When a 32 g sensor glove is off the hand, this part stands inside its cuff and keeps it upright on a shelf, even on a 10-degree slope; the glove's centre of mass is about 90 mm up and 17 mm toward the back. The cuff stands on the same shelf, 50 mm tall, and is an oval of 73 × 47 mm inside with 26 mm flats at front and back, but rubber bands need 1.2 mm of room inside its back and little-finger side from 11 mm up, and wires need 2.6 mm inside its thumb side between 30 and 41 mm up. We need 150 a year, for indoor use.

The foot is a 72 × 46 mm oval, 0.5 mm inside the cuff all round. From there the part tapers to 60 × 40 mm at 68 mm height, which opens about 1.5 mm at the back where the bands begin and at least 3.1 mm on the thumb side where the wires begin. The palm side stays upright, so it steadies the cuff over its full height.

Weight belongs low. The part is hollow, with a 1.6 mm wall that thickens to 9 mm over the bottom 30 mm. Solid, it would weigh 50 g; printed with about a quarter infill, it is taken at 33 g, centred about 32 mm up. That brings the joint centre of mass down to (32 × 90 + 33 × 32)/65 = about 61 mm, some 15 mm inside the back edge of the foot: atan(15/61) = 14 degrees, to be tested.

At 150 a year a mould would not pay, so it is printed in PLA. It prints upside down on its flat top; the cavity opens at the foot and its walls lean less than 15 degrees, so it needs no supports.

CAD program (build123d, mm):

```python
"""Wrist form."""

from build123d import *

FORM_H = 68
FORM_FOOT_R, FORM_TOP_R, FORM_TOP_W = 23, 20, 60
FORM_WALL = 1.6  # hollow
FORM_FOOT_WALL, FORM_FOOT_H = 9, 30  # the wall thickens toward the foot, so that the glove stands on a slope of 10 degrees
FORM_EDGE = 1
CUFF_FLAT = 26


def form_section(z, wall=0):
    """The cone's oval at a height, so far inside its skin."""
    share = z / FORM_H
    r, flat = FORM_FOOT_R + (FORM_TOP_R - FORM_FOOT_R) * share, CUFF_FLAT + (FORM_TOP_W - 2 * FORM_TOP_R - CUFF_FLAT) * share
    with BuildSketch(Plane((0, FORM_FOOT_R - r, z))) as section:
        SlotCenterToCenter(flat, 2 * (r - wall))
    return section.sketch


room = ((0, FORM_FOOT_WALL), (FORM_FOOT_H, FORM_WALL), (FORM_H - FORM_WALL, FORM_WALL))
with BuildPart() as form:
    loft([form_section(0), form_section(FORM_H)])
    chamfer(form.faces().sort_by(Axis.Z)[-1].edges(), FORM_EDGE)
    loft([form_section(z, wall) for z, wall in room], ruled=True, mode=Mode.SUBTRACT)

result = form.part
```
